One piece has to be both swivel stem and wheel axle of a mower's right front caster. Take zero on the ground under the swivel axis, x forward, y left. The stem turns and slides in an 8.1 mm bush from z = 95 to 115, in a block that ends at z = 119.5. A 1.6 mm washer lies under the bush, and a 5 mm high magnet holder rides on the stem with its foot at z = 132.4. The caster must drop 12 mm when the mower is lifted, then stop. The wheel, 70 mm across and 28 wide, is centred at x = -20, y = 0, z = 35 on two 608 bearings whose outer faces are 22 mm apart. A closed cap on its left leaves room to y = 15.3. The deck's underside is at z = 92. Worst load at the wheel's centre is 88 N rearward with 42 N upward, outdoors. 30,000 a year.

A single bent rod does both jobs without a weld. I use 7.94 mm C45, zinc plated, which still slides into the bearings' 8 mm bore.

The rod leaves the stem at z = 78, crosses over the wheel with its underside 4 mm higher than the top of the tread, runs down 27 mm to its right and turns in through the hub. All three bends have a 12 mm radius, so one tool makes them.

Clips hold everything, in grooves 7 mm across. One under the washer carries the load. One at z = 131.5 lands on the block after 12 mm of drop, and one at 137.4 closes the magnet holder. Two more stand 0.25 mm off the bearings, so the hub is never pinched. The axle ends at y = 14.5, inside the cap.

The groove under the bush is the weakest place. There 88 × 57.5 + 42 × 20 = 5,900 N mm on a 7 mm section gives 175 MPa, well under C45's yield.

The model, in FreeCAD:

```python
"""Right caster axle."""

import math
import FreeCAD as App
import Part
from FreeCAD import Vector

CASTER_R = 35
TRAIL = 20
CASTER_OFFSET = 27
DROP = 12
ROD_D, ROD_BEND, ROD_CHAMFER, CRANK_Z, STEM_TOP = 7.94, 12, 0.5, 78, 141  # 5/16 in rod, which with its zinc still slides in a 608's bore
CLIP_T, CLIP_GROOVE_D, BEARING_FACE, AXLE_END = 0.9, 7, 11, 14.5  # DIN 6799 7; bearings 608
CLIP_ROOM = 0.25  # between each clip and its bearing: hub and bearings together scatter by 0.37 at worst
THRUST_WASHER_T = 1.6
BUSH_Z = 95
BLOCK_TOP = 119.5
SLIDER_Z = BLOCK_TOP + DROP + CLIP_T
SLIDER_H = 5


def fillet_polyline(corners, radius):
    """A wire through corners, with its inner corners rounded."""
    points = [Vector(*c) for c in corners]
    edges = []
    start = points[0]
    for before, here, after in zip(points, points[1:], points[2:]):
        a, b = (here - before).normalize(), (after - here).normalize()
        turn = a.getAngle(b)
        reach, bulge = radius * math.tan(turn / 2), radius * (1 / math.cos(turn / 2) - 1)
        bend_start, bend_end = here - a * reach, here + b * reach
        middle = here + (b - a).normalize() * bulge
        edges.append(Part.LineSegment(start, bend_start).toShape())
        edges.append(Part.Arc(bend_start, middle, bend_end).toShape())
        start = bend_end
    edges.append(Part.LineSegment(start, points[-1]).toShape())
    return Part.Wire(edges)


def ring(inner, outer, z0, z1, origin, axis):
    """A ring about axis, from z0 to z1 along it from origin."""
    base = origin + axis * z0
    return Part.makeCylinder(outer, z1 - z0, base, axis).cut(Part.makeCylinder(inner, z1 - z0, base, axis))


def axle_corners(hand):
    """The caster rod's corners from the stem's top to the axle's end; hand is the side on which its leg passes the wheel."""
    leg = (-TRAIL, hand * CASTER_OFFSET)
    return [(0, 0, STEM_TOP), (0, 0, CRANK_Z), (*leg, CRANK_Z), (*leg, CASTER_R), (-TRAIL, -hand * AXLE_END, CASTER_R)]


def stem_grooves():
    """Heights of the clips under the bush, under the slider and over it. The middle one stops the caster's drop."""
    return BUSH_Z - THRUST_WASHER_T - CLIP_T, SLIDER_Z - CLIP_T, SLIDER_Z + SLIDER_H


def axle_grooves():
    """Places of the clips beside the wheel's bearings."""
    return -BEARING_FACE - CLIP_ROOM - CLIP_T, BEARING_FACE + CLIP_ROOM


hand = -1

path = fillet_polyline(axle_corners(hand), ROD_BEND)
profile = Part.Wire(Part.Circle(Vector(0, 0, STEM_TOP), Vector(0, 0, -1), ROD_D / 2).toShape())
rod = path.makePipeShell([profile], True, False)
rod = rod.makeChamfer(ROD_CHAMFER, [e for f in rod.Faces if isinstance(f.Surface, Part.Plane) for e in f.Edges])
for z in stem_grooves():
    rod = rod.cut(ring(CLIP_GROOVE_D / 2, ROD_D, z - 0.05, z + CLIP_T + 0.05, Vector(0, 0, 0), Vector(0, 0, 1)))
hub = Vector(-TRAIL, 0, CASTER_R)
for z in axle_grooves():
    rod = rod.cut(ring(CLIP_GROOVE_D / 2, ROD_D, z - 0.05, z + CLIP_T + 0.05, hub, Vector(0, 1, 0)))

result = rod
Part.show(result)
```
